Cables have to cross the middle of a mobile robot, from the motor drivers at the rear to the controllers at the front. This part carries them on one side.

- It rests on the top edges of two steel cross walls, each 4.76 mm thick, whose outer faces are 500 mm apart. Nothing supports it between them.
- It carries about a dozen cables of 3 to 7 mm, a few kilograms in all.
- Cables must be tied down at short intervals, and some join or leave along the way.
- The vehicle drives over floor joints all day, so nothing may rattle or chafe.
- 400 a year; the walls are welded steel and are powder coated with everything on them.

An open channel lets cables be laid in from above and leave over the side, and its two flanges make it stiff enough for the 490 mm free span. I cut it from 1.9 mm S235 and bend it twice. It is welded to both walls and coated with the frame, which removes screws that could work loose.

The outside is 52 × 26 mm, so the clear room is about 48 × 24 mm, enough for a dozen cables in two or three layers. The length is 500 mm, flush with the walls' outer faces.

Five pairs of slots, 4 × 10 mm, lie 100 mm apart in the floor. The slots of a pair are 24 mm apart, so a tie goes down one and up the other and holds the bundle against the floor.

Where cables leave over the side, they would chafe on the square cut edge of a 1.9 mm flange. So all cut edges, those of the slots too, are rounded by 0.5 mm while the blank is flat, and rubber edging for 2 mm sheet is pushed onto the coated flanges wherever a cable crosses.

CAD program (CadQuery, mm):

```python
"""Cable tray."""

import cadquery as cq

THIN = 1.9
BULKHEAD_Y = 250
DUCT_W = 52
DUCT_H = 26
EDGE_R = 0.5  # of all cut edges, so that no cable or tie chafes

w = DUCT_W
h = DUCT_H
length = 2 * BULKHEAD_Y
ties = (2, 5)

channel = (
    cq.Workplane("XY")
    .box(w - 2 * THIN, length, h - THIN, centered=(True, True, False))
    .edges("|Y and <Z")
    .fillet(THIN)
    .translate((0, 0, THIN))
)
tray = (
    cq.Workplane("XY")
    .box(w, length, h, centered=(True, True, False))
    .edges("|Y and <Z")
    .fillet(2 * THIN)
    .cut(channel)
)

# slots for cable ties
slots = cq.Workplane("XY").rarray(24, 100, *ties).slot2D(10, 4, 90).extrude(THIN)
tray = tray.cut(slots)

# the cut edges; after coating, rubber edging goes onto the flanges where cables cross
slot_rims = tray.edges(
    cq.selectors.BoxSelector((-15, -BULKHEAD_Y + 1, -1), (15, BULKHEAD_Y - 1, THIN + 1))
).edges("not |Z")
tray = tray.edges("<Y or >Y or (|Y and >Z)").add(slot_rims).fillet(EDGE_R)

result = tray
```
